- Closes the underside of a robot's cast base, which is bolted down on a pedestal. Keeps dust and fingers out; carries no load.
- Datum: the base's upright axis, x forward, y left.
- The base has a flat recess, 5 mm deep from the mounting face. Its edge wraps three circles: R77.5 at (0, 0) and R13.5 at (−126, ±46).
- The opening to be closed lies 11.5 mm inside that edge, but for one lug that reaches further in.
- Six M4 threads in the recess floor: (62, ±36), (−10, ±71), (−130, ±51).
- Nothing may stand below the mounting face.
- Comes off for service with a hand key. Indoors, IP40.
- 800 a year.

A flat lid with no load is a laser job: 2 mm DC01 sheet, tumbled and zinc-plated, with no tool to pay for. The outline follows the recess with 0.5 mm of play all round, so it drops in despite the scatter of plating and milling. That leaves 11 mm of sheet lapping the rim, enough for the screws and a dust path without a gasket at IP40.

Thickness is settled by the 5 mm recess. A low M4 button head is 2.2 mm high; with 2 mm of sheet that makes 4.2, so the heads stay 0.8 mm clear of the pedestal. At 3 mm they would stand out and the base would rock. The six holes are 4.5 mm, which takes up the position error of the threads.

The part in CadQuery (millimetres):

```python
"""Bottom cover."""

import math
import cadquery as cq

CLEAR = {2.5: 2.9, 3: 3.4, 4: 4.5, 5: 5.5, 6: 6.6, 8: 9}


def polar(radius, angle, centre=(0, 0)):
    return centre[0] + radius * math.cos(math.radians(angle)), centre[1] + radius * math.sin(math.radians(angle))


def both(half):
    """Spots or corners, and their mirror images across the first axis."""
    return [*half, *((a, -b, *rest) for a, b, *rest in half[::-1] if b)]


THICKNESS = 2
BOTTOM_OUTLINE = [(0, 0, 77), (-126, 46, 13), (-126, -46, 13)]
BOTTOM_SCREWS = both([(62, 36), (-10, 71), (-130, 51)])

(*centre, R), (*upper, r), (*lower, _) = BOTTOM_OUTLINE

# direction from the arc centres to the ends of the upper sloping edge
normal = math.degrees(math.atan2(upper[1], upper[0]) - math.acos((R - r) / math.hypot(*upper)))
middle = (normal + 180) / 2

result = (
    cq.Workplane("XY")
    .moveTo(*polar(R, -normal, centre))
    .threePointArc(polar(R, 0, centre), polar(R, normal, centre))
    .lineTo(*polar(r, normal, upper))
    .threePointArc(polar(r, middle, upper), polar(r, 180, upper))
    .lineTo(*polar(r, 180, lower))
    .threePointArc(polar(r, -middle, lower), polar(r, -normal, lower))
    .close()
    .extrude(THICKNESS)
    .cut(cq.Workplane("XY").pushPoints(BOTTOM_SCREWS).circle(CLEAR[4] / 2).extrude(THICKNESS))
)
```
